- Shuts the free end of a Bourdon tube and passes its movement to a link.
- Datum: centre of the tube's end face. X points outward from the tube's arc, Y along the tube and away from it, Z to the gauge's rear.
- Tube: 316L flat oval, 14 mm along Z by 2.6 mm along X, wall 0.8 mm. The joint must hold pressure.
- Link pivot: a sleeve of 3.12 mm diameter, held by an M2 × 4 screw from the rear. It stands on a rear-facing surface at Z -1.8, centred at X -7, Y 6.5.
- Pressure 32.5 bar at worst; up to 2 N from the link.
- Water, compressed air or nitrogen inside.
- The case wall is 8.6 mm outward of the datum.
- 40,000 a year.

One stamping can be both the lid and the lever. It is 1 mm 316L, the same steel as the tube, so the weld joins like to like.

The lid measures 6.2 × 17.6 mm, a rim of 1.8 mm all round the tube for the weld. An embossed seat 0.4 mm deep, with flared sides, centres the lid on the tube's end. Pressure on the 12.4 × 1 mm passage is only 3.25 × 12.4 = 40 N.

From one end of the lid a web runs inward to a lug 5 mm wide, bent so that its rear face lies at the pivot's height. A screw in 1 mm of sheet would have only two and a half threads. The eye is therefore drawn into a collar 0.6 mm high before tapping, which gives 1.6 mm, or four pitches of M2.

CAD program (OpenSCAD, mm):

```openscad
// Tip piece. X points outward from the tube's middle and Y along the tube.

$fn = 96;

SOCKET_Z = 33.3;
POCKET_PLAY = 0.06;
TUBE_W = 14;
TUBE_DEPTH = 2.6;
TUBE_EDGE_R = 1.25;
TIP_T = 1;
TIP_RIM = 1.8;
TIP_SEAT = 0.4;
LUG_W = 5;
LUG_OFFSET = 7;
LUG_REACH = 6.5;
LUG_WEB = 3.5;
LUG_COLLAR_H = 0.6;
SLEEVE_FLANGE_T = 0.7;
END_PLAY = 0.2;
SECTOR_T = 1;
SECTOR_Z = 29.8;
M2 = 2;
LINK_Z = SECTOR_Z + SECTOR_T + SLEEVE_FLANGE_T + END_PLAY;
LUG_Z = LINK_Z - END_PLAY - TIP_T - SOCKET_Z;

half_w = TUBE_DEPTH / 2 + TIP_RIM;
half_h = TUBE_W / 2 + TIP_RIM;
web_y = TIP_T / 2 - TIP_SEAT;
bend_r = 1.5 * TIP_T;
eps = 0.01;

function arc(c, r, from, to, steps = 24) =
    [for (i = [0:steps]) let (a = from + (to - from) * i / steps) c + r * [cos(a), sin(a)]];

// Cap, and the web to the lug
module cap() {
    translate([0, TIP_T - TIP_SEAT, 0])
        rotate([90, 0, 0])
            linear_extrude(TIP_T) {
                offset(r = TIP_T / 2)
                    square([2 * half_w - TIP_T, 2 * half_h - TIP_T], center = true);
                translate([-LUG_OFFSET, -half_h])
                    square([LUG_OFFSET, LUG_WEB]);
            }
}

// The tube's outline at y = floor_y, widening at 45 degrees towards -Y
module seat(floor_y) {
    x = (TUBE_DEPTH + POCKET_PLAY) / 2 - TUBE_EDGE_R;
    z = (TUBE_W + POCKET_PLAY) / 2 - TUBE_EDGE_R;
    h = TIP_SEAT + eps;
    translate([0, floor_y, 0])
        rotate([90, 0, 0])
            hull()
                for (i = [-1, 1], j = [-1, 1])
                    translate([i * x, j * z, 0])
                        cylinder(h = h, r1 = TUBE_EDGE_R, r2 = TUBE_EDGE_R + h);
}

// Lug, bent to lie under the link
module lug() {
    c = [web_y + bend_r, LUG_Z + TIP_T / 2 - bend_r];
    translate([-LUG_OFFSET - LUG_W / 2, 0, 0])
        rotate([90, 0, 90])
            linear_extrude(LUG_W)
                polygon(concat(
                    [[web_y - TIP_T / 2, -half_h]],
                    arc(c, bend_r + TIP_T / 2, 180, 90),
                    [[LUG_REACH, LUG_Z + TIP_T], [LUG_REACH, LUG_Z]],
                    arc(c, bend_r - TIP_T / 2, 90, 180),
                    [[web_y + TIP_T / 2, -half_h]]
                ));
}

difference() {
    union() {
        // The embossed seat centres the cap on the tube's end
        difference() {
            union() {
                cap();
                seat(TIP_T);
            }
            seat(0);
        }
        lug();
        // Eye, with a drawn and tapped collar
        translate([-LUG_OFFSET, LUG_REACH, LUG_Z]) {
            cylinder(h = TIP_T, r = LUG_W / 2);
            cylinder(h = 2 * LUG_COLLAR_H, r = (M2 + TIP_T) / 2, center = true);
        }
    }
    translate([-LUG_OFFSET, LUG_REACH, LUG_Z - LUG_COLLAR_H - eps])
        cylinder(h = LUG_COLLAR_H + TIP_T + 2 * eps, r = M2 / 2);
}
```
